Two small gear motors move a desk robot's head, and each needs a pinion, 6,000 a year in all. Measure from the motor's front face, in mm.

The shaft is 3 in diameter and 10 long, with a flat from 2 onward that leaves 2.5 across. Two screw heads beside it stand 2.3 high. The mating wheel is of acetal, has 50 teeth, module 0.8, 20° pressure angle, and lies from 4.0 to 7.8. Its axis is 28 away. The pinion must end short of 8.5, where a fixed plate begins.

A clutch behind the wheel slips at 0.31 N·m at most, so that is the worst the teeth will see. The drive reverses all day next to microphones, gets no grease after assembly, and the pinion must not work its way off the shaft.

At 28 mm centres the wheel leaves 20 teeth for the pinion: 2 × 28 / 0.8 − 50. The tooth force is 0.31 / 0.020 = 15.5 N. Over the wheel's 3.8 mm width that gives about 16 MPa at the root, which acetal bears. It also moulds to shape with no cutting. But the wheel is acetal too, and such a pair tends to squeak and wear when dry, so the teeth must get a film of plastic-safe gear grease at assembly.

The teeth run from 3.6 to 7.9 mm, so they overlap the wheel at both ends. They are thinned by 0.12 mm for backlash.

The bore is a D, 0.04 mm tight all round, with a lead-in for pressing. A press fit in plastic relaxes, so a flange 18.2 mm across lies between motor and wheel, from 2.6 to 3.6 mm. It clears the screw heads by 0.3 mm. If the pinion creeps outward, the flange meets the wheel's side after 0.4 mm and stops it 0.2 mm short of the fixed plate. That is why the teeth end at 7.9 mm: if they were 0.3 mm longer, the pinion's end would meet the plate first, after 0.3 mm, and rub there.

A ring-shaped hollow in the outer face keeps the section near 2 mm, so the teeth stay round.

CAD program (CadQuery, mm):

```python
"""Pinion."""

import math
import cadquery as cq

DRAFT = 0.6
MODULE = 0.8
PINION_TEETH = 20
BACKLASH = 0.12
SHAFT_D = 3
SHAFT_FLAT = 2.5
FLANGE_Z0, FLANGE_Z1, PINION_W = 2.6, 3.6, 4.3  # the pinion's flange, from the motor's face, and its teeth, short enough for the flange to meet the wheel before they meet the plate


def slope(length, angle=DRAFT):
    return abs(length) * math.tan(math.radians(angle))


def polar(r, angle):
    return r * math.cos(math.radians(angle)), r * math.sin(math.radians(angle))


def level(z):
    return cq.Workplane("XY", origin=(0, 0, z))


def turned(profile):
    """A solid of revolution about z, from (radius, height) corners."""
    return cq.Workplane("XZ").polyline(profile).close().revolve(360, (0, 0, 0), (0, 1, 0))


def gear_profile(on, count):
    """Involute teeth, 20 degrees, each with the gap that follows it; tooth 0 points along +x."""
    pitch = MODULE * count / 2
    base, root, tip, step = pitch * math.cos(math.radians(20)), pitch - 1.25 * MODULE, pitch + MODULE, 360 / count
    involute = lambda r: math.degrees(math.sqrt(max(r * r / base / base - 1, 0)) - math.acos(min(base / r, 1)))
    half = lambda r: step / 4 - math.degrees(BACKLASH / 2 / pitch) + involute(pitch) - involute(r)
    start = max(base, root)
    middle = start + 0.55 * (tip - start)
    outline = on.moveTo(*polar(root, -half(root)))
    for a in (k * step for k in range(count)):
        at = lambda r, side: polar(r, a + side * half(r))
        if start > root:
            outline = outline.lineTo(*at(start, -1))
        outline = (
            outline.threePointArc(at(middle, -1), at(tip, -1))
            .threePointArc(polar(tip, a), at(tip, 1))
            .threePointArc(at(middle, 1), at(start, 1))
        )
        if start > root:
            outline = outline.lineTo(*at(root, 1))
        outline = outline.threePointArc(polar(root, a + step / 2), polar(root, a + step - half(root)))
    return outline.close()


def d_section(on, grow=0.0):
    """The section of the N20's shaft."""
    r = SHAFT_D / 2 + grow
    flat = SHAFT_FLAT - SHAFT_D / 2 + grow
    h = math.sqrt(r * r - flat * flat)
    return on.moveTo(flat, h).threePointArc((-r, 0), (flat, -h)).close()


top = FLANGE_Z1 + PINION_W
flange_h = FLANGE_Z1 - FLANGE_Z0
flange_d = MODULE * (PINION_TEETH + 2) + 0.6

teeth = gear_profile(level(FLANGE_Z1), PINION_TEETH).extrude(PINION_W)
flange = level(FLANGE_Z0).circle(flange_d / 2 + slope(flange_h)).extrude(flange_h, taper=DRAFT)

result = (
    teeth.union(flange)
    .cut(turned([(3.6, FLANGE_Z1 + 0.5), (5.2, FLANGE_Z1 + 0.5), (5.3, top), (3.5, top)]))
    .cut(d_section(level(FLANGE_Z0), -0.04).extrude(top - FLANGE_Z0))
    .cut(d_section(level(FLANGE_Z0), 0.2).extrude(0.4, taper=30))  # lead-in
)
```
